One of two opposed jaws that a spindle draws together to centre small blanks. Each year needs 1,500 with a left-hand thread and 1,500 alike with a right-hand one.

Datum: gripping face x = 0, outward +x; rail tops z = 0; millimetres.

- Base: channel 31 wide; lips 8.5 thick; slot below 36 wide to z = -18; floor 30.5 wide at z = -20.
- Spindle: M16 x 1.5 at z = -9.5, thrust 5.8 kN.
- With the jaws shut, a fixed support fills x < 3.5, |y| < 12, up to z = -0.5; its ends in y are rounded to 3.6 radius.
- Stop screw: 7 diameter head at y = 11.6, top at z = -18. At full opening its centre is at x = 10.
- Length limit 26.5; height limit 31 above the rails.
- Face at least 50 x 20. Tipping pulls 3.5 kN against each lip; lift must stay small.
- Also grips hollow blanks 50 to 70 wide inside, takes an M5 work stop on either side, and shows crosswise position to 1 mm.

Tipping shapes this jaw. A T-foot as long as the jaw, 26 mm, reaches under the lips with 0.01 mm of play. The stem is 30.98 mm wide, and the reliefs above its flanges have 0.5 mm root radii.

The steel is 42CrMo4, milled from bar. Gripping face, step and slides are hardened and ground, while the thread stays tough. It runs from x = 4 to the back, behind a 25 mm wide recess that lets the jaws shut round the support. An 8 mm wide track in the sole ends at x = 6.5, where the stop screw's head meets it.

The head is 55 mm wide and only 22.5 mm high, to keep the tipping lever short. A step at the back, 4.7 x 5.5 mm, holds hollow blanks from 42.6 mm wide inside, if the hollow is over 55 mm long crosswise. Its root is undercut so that square edges seat. Both sides have M5 threads, and the top has two rows of millimetre ticks.

The model, in CadQuery:

```python
"""Left jaw. Both jaws, alike but for the hand of the thread. The gripping face is x = 0, the shoulders are z = 0."""

import cadquery as cq
from math import radians, tan

PLAY = 0.01  # match-ground: each jaw under the lips
SIDE_PLAY = 0.02  # of a jaw between the rails
GRIND = 0.15  # stock on each ground face
RELIEF_W, RELIEF_DEPTH = 1, 0.4  # run-outs for the grinding wheel
ROOT_R = 0.5  # at the loaded roots of lips, flanges and recesses
BREAK, DEBURR = 0.5, 0.2  # edge chamfers
WIDTH = 55
HEIGHT = 39
CHANNEL_W, LIP_Z = 31, 30.5
SLOT_W, LEDGE_Z = 36, 21
FLOOR_W, FLOOR_Z = 30.5, 19
M4_HEAD = 7
AXIS_Z = 29.5
THREAD = 16
NECK_L = 7
SUPPORT_W = 24
LIMIT_X = 30.5
LIMIT_Y = 11.6
OPENING = 41  # at the stops; on a 40 mm blank each jaw has 4 turns of thread and 17 mm of guide
JAW_L, JAW_H = 26, 22.5
STEP_L, STEP_H, STEP_CHAMFER = 4.7, 5.5, 1
UNDERCUT = 0.2  # in place of a sharp root, so that square-edged work seats on the step
TOP_L, STEP_Z = JAW_L - STEP_L, JAW_H - STEP_H
STEM_W, STEM_H = CHANNEL_W - SIDE_PLAY, HEIGHT - LIP_Z + PLAY
FLANGE_W, FLANGE_H = SLOT_W - 0.2, LIP_Z - LEDGE_Z - 0.5
SOLE_W, FOOT_H = FLOOR_W - 0.5, HEIGHT - FLOOR_Z - 0.3
NUT_X = NECK_L / 2 + 0.5  # the thread begins behind a recess for the support
RECESS_W, RECESS_R = SUPPORT_W + 1, 4.2
ROOT_W = 3  # round-cornered relief over each flange, whose hardened root takes the jaw's lift
TRACK_W, TRACK_X = M4_HEAD + 1, LIMIT_X - (M4_HEAD + OPENING) / 2  # a stop screw's track and its end
BORE_Z = AXIS_Z - HEIGHT
M5, STOP_X, STOP_Z = 5, 5.7, 14  # M5 for a work stop; the same in the far side
M5_PITCH, M5_DEPTH, M5_DRILLED = 0.8, 10, 13
SCALE_W, TICK_PITCH, TICKS_A_SIDE = 13.5, 1, 26
TICK_SHORT, TICK_LONG, LONG_EVERY = 2.5, 3.5, 5
TICK_DEPTH, TICK_ANGLE = 0.2, 60
TICK_W = 2 * TICK_DEPTH * tan(radians(TICK_ANGLE / 2))

# head with its step
head = (
    cq.Workplane("XZ")
    .polyline(
        [
            (0, 0),
            (JAW_L, 0),
            (JAW_L, STEP_Z - STEP_CHAMFER),
            (JAW_L - STEP_CHAMFER, STEP_Z),
            (TOP_L - UNDERCUT, STEP_Z),
            (TOP_L - UNDERCUT, STEP_Z + RELIEF_W),
            (TOP_L, STEP_Z + RELIEF_W),
            (TOP_L, JAW_H - BREAK),
            (TOP_L - BREAK, JAW_H),
            (0, JAW_H),
        ]
    )
    .close()
    .extrude(WIDTH / 2, both=True)
)
back_edges = head.faces(">X").edges("|Z")
head = head.faces(">Z").edges("not >X").add(back_edges).chamfer(DEBURR)

# flanges of the T-foot, as long as the jaw
flanges = (
    cq.Workplane("XY", origin=(0, 0, -STEM_H - FLANGE_H))
    .box(JAW_L, FLANGE_W, FLANGE_H, centered=(False, True, False))
    .faces(">Z")
    .edges()
    .chamfer(DEBURR)
)

# sole, and stem with its reliefs
sole = cq.Workplane("YZ", origin=(0, 0, -FOOT_H / 2)).rect(SOLE_W, FOOT_H).extrude(JAW_L)
stem = (
    cq.Workplane("YZ", origin=(0, 0, -(STEM_H + FLANGE_H) / 2))
    .rect(STEM_W, STEM_H + FLANGE_H)
    .extrude(JAW_L)
)
reliefs = (
    cq.Workplane("YZ", origin=(0, 0, -GRIND - RELIEF_W / 2))
    .rarray(STEM_W, 1, 2, 1)
    .rect(2 * RELIEF_DEPTH, RELIEF_W)
    .extrude(JAW_L)
)
roots = (
    cq.Workplane("YZ", origin=(0, 0, (ROOT_W + GRIND) / 2 - STEM_H))
    .rarray(STEM_W, 1, 2, 1)
    .slot2D(ROOT_W + GRIND, 2 * ROOT_R, 90)
    .extrude(JAW_L)
)
foot = sole.union(stem).cut(reliefs).cut(roots)
jaw = head.union(foot).union(flanges)

# recess for the support
recess = (
    cq.Workplane("XY", origin=(NUT_X - JAW_L, 0, -FOOT_H))
    .box(JAW_L, RECESS_W, FOOT_H, centered=(False, True, False))
    .edges("|Z")
    .fillet(RECESS_R)
)
jaw = jaw.cut(recess)
jaw = jaw.edges(
    cq.selectors.BoxSelector((0.5, -RECESS_W / 2, -0.1), (NUT_X + 0.1, RECESS_W / 2, 0.1))
).fillet(ROOT_R)

# track
track = (
    cq.Workplane("XY", origin=(TRACK_X + JAW_L, LIMIT_Y, -STEM_H - FLANGE_H))
    .slot2D(2 * JAW_L, TRACK_W)
    .extrude(-FOOT_H)
)
jaw = jaw.cut(track)

# thread for the spindle
jaw = (
    jaw.faces(">X")
    .workplane(origin=(JAW_L, 0, BORE_Z))
    .cskHole(THREAD, THREAD + 2 * BREAK, 90)
)
jaw = jaw.edges(cq.selectors.NearestToPointSelector((NUT_X, 0, BORE_Z))).chamfer(DEBURR)

for side in "<Y", ">Y":
    jaw = (
        jaw.faces(side)
        .workplane(origin=(STOP_X, 0, STOP_Z))
        .cboreHole(M5 - M5_PITCH, M5, M5_DEPTH, M5_DRILLED)
    )

marks = range(-TICKS_A_SIDE, TICKS_A_SIDE + 1)
notch = [(0, -TICK_DEPTH), (TICK_W / 2, 0), (-TICK_W / 2, 0), (0, -TICK_DEPTH)]
for row in -1, 1:  # two rows of millimetre ticks
    for length, every in (TICK_SHORT, 1), (TICK_LONG, LONG_EVERY):
        places = [(n * TICK_PITCH, 0) for n in marks if n % every == 0]
        ticks = (
            cq.Workplane("YZ", origin=((TOP_L + row * SCALE_W) / 2, 0, JAW_H))
            .placeSketch(cq.Sketch().push(places).polygon(notch))
            .extrude(-row * length)
        )
        jaw = jaw.cut(ticks)

result = jaw
```
